A small motor spins the robot's laser head through a round elastic belt. You design the pulley on the motor's shaft.

The datum is the top of the plate that the motor hangs under. The shaft is 2 mm, knurled, and ends 5 mm above it. The belt is 1.5 mm polyurethane, and its middle must run 3.3 mm above the plate. The shell's ceiling is 5.7 mm above the plate. The heads of the motor's two screws come within 6 mm of the shaft's axis.

The head has a belt groove with a root radius of 25.5 mm, 48 mm away. It must turn at 300 rpm and needs 0.004 N m, or 0.012 N m when starting. The motor is rated at 0.3 W and 2,600 rpm, and should have some speed in hand. We need 60,000 a year, and the belt should last the robot's life.

The motor's speed sets the smallest useful size. At 2,600 rpm the ratio could be 8.7, but that leaves no reserve and bends the belt tightly. With a groove radius of 3 mm the belt's middle runs at 3.8 mm, against 26.3 mm on the head: 6.9:1, or about 2,080 rpm.

The pull is light. Running takes 0.004 / 0.0263 = 0.15 N and starting 0.46 N, so a tapered groove grips well enough without teeth. It is 0.9 mm wide at the root and opens outward, which keeps the 1.5 mm belt in the middle.

The pulley is 8 mm across, which clears the screw heads by 2 mm. It runs from 0.7 to 5.3 mm above the plate, which leaves 0.4 mm to the ceiling. The 1.95 mm bore is pressed onto the knurled shaft.

Acetal is smooth on the belt and tough enough for the press fit. Two slides form the groove in the mould.

The part in FreeCAD (millimetres):

```python
"""Lidar pulley. Heights count from the floor under the robot; the top of the motor's plate is at z = 64.3."""

import FreeCAD as App
import Part
from FreeCAD import Vector

CEILING = 70
SHAFT_D = 2
LIDAR_Z = 62.3
LIDAR_BELT_Z = 67.6
PULLEY_GROOVE_R = 3


def spun(*corners):
    """An outline of (r, z) revolved about the upright; its seam lies toward +x."""
    points = [Vector(r, 0, z) for r, z in corners]
    face = Part.Face(Part.makePolygon(points + points[:1]))
    return face.revolve(Vector(0, 0, 0), Vector(0, 0, 1), 360)


def belt_groove(r):
    """The groove for the round belt, in a rim of radius r + 1."""
    return spun((r, LIDAR_BELT_Z - 0.45), (r + 1.2, LIDAR_BELT_Z - 1.25), (r + 1.2, LIDAR_BELT_Z + 1.25), (r, LIDAR_BELT_Z + 0.45))


def make_lidar_pulley():
    pulley = Part.makeCylinder(PULLEY_GROOVE_R + 1, 4.6, Vector(0, 0, LIDAR_BELT_Z - 2.6))
    pulley = pulley.cut(belt_groove(PULLEY_GROOVE_R))
    bore = Part.makeCylinder((SHAFT_D - 0.05) / 2, CEILING - LIDAR_Z, Vector(0, 0, LIDAR_Z))
    return pulley.cut(bore)


result = make_lidar_pulley()
Part.show(result)
```
